- Guards the steel nozzle at the end of a drone's spray lance from walls and rough handling.
- Datum: the shoulder it seats on, on the jet's axis; lengths run forward.
- Holder: male M18 × 1.5 thread, 18 mm long from the shoulder.
- Nozzle: a 14 mm hexagon, 16.2 over its corners, from 18 to 28 mm. It throws a straight jet 1.5 mm wide.
- The shroud must come off by hand, so that a spanner can reach the nozzle.
- Load: a 50 N sideways knock at its tip.
- It hangs far out on the lance, so it should be light and should not scratch glass or render.
- Water, detergent and sun. 150 a year.

Light, slippery and kind to a facade suggests plastic. Acetal is stiff, takes up little water and cuts a good thread, so the shroud is turned from bar, drilled from both ends and tapped. The bar must be a black, UV-stabilised grade, as natural acetal chalks and cracks in the sun.

It is 120 mm long and 26 across, big enough to grip with a wet hand. The M18 thread fills the first 18 mm. Beyond it a 20 mm bore clears the nozzle's corners by 1.9 mm and leaves 3 mm of wall. A 50 N knock at the tip makes 5.1 N m where the thread ends, or 4.5 MPa.

The rim stands 92 mm ahead of the nozzle, so the wall meets plastic first. The price is that only a straight jet gets through: a fan spreading more than about 6° to each side would strike the bore. Both ends are chamfered 1.5 mm outside.

The part in build123d (millimetres):

```python
"""Nozzle shroud."""

from build123d import *

STUB = (18, 18)
SHROUD_D, SHROUD_L, SHROUD_BORE = 26, 120, 20  # it unscrews by hand, which bares the nozzle for a spanner


def outline(corners, plane=Plane.XY):
    """A sketch through corners (x, y), or (x, y, radius) where they are rounded."""
    with BuildSketch(mode=Mode.PRIVATE) as sketch:
        points = [c[:2] for c in corners]
        clockwise = sum(a[0] * b[1] - a[1] * b[0] for a, b in zip(points, points[1:] + points[:1])) < 0
        Polygon(*(points[::-1] if clockwise else points), align=None)
        for x, y, radius in (c for c in corners if len(c) > 2):
            fillet(sketch.vertices().sort_by_distance((x, y, 0))[0], radius)
    return plane * sketch.sketch


def half_section(corners):
    """The sketch of a turned piece, from corners (diameter, z), or (diameter, z, chamfer)."""
    points = []
    for before, corner, after in zip(corners[-1:] + corners, corners, corners[1:] + corners[:1]):
        here = Vector(corner[0] / 2, corner[1])
        ways = [(Vector(other[0] / 2, other[1]) - here).normalized() for other in (before, after)]
        points += [here + way * corner[2] for way in ways] if len(corner) > 2 else [here]
    return outline([(p.X, p.Y) for p in points], Plane.XZ)


with BuildPart() as part:
    revolve(half_section([(STUB[0], 0), (SHROUD_D, 0, 1.5), (SHROUD_D, SHROUD_L, 1.5), (SHROUD_BORE, SHROUD_L), (SHROUD_BORE, STUB[1]), (STUB[0], STUB[1])]))

result = part.part
```
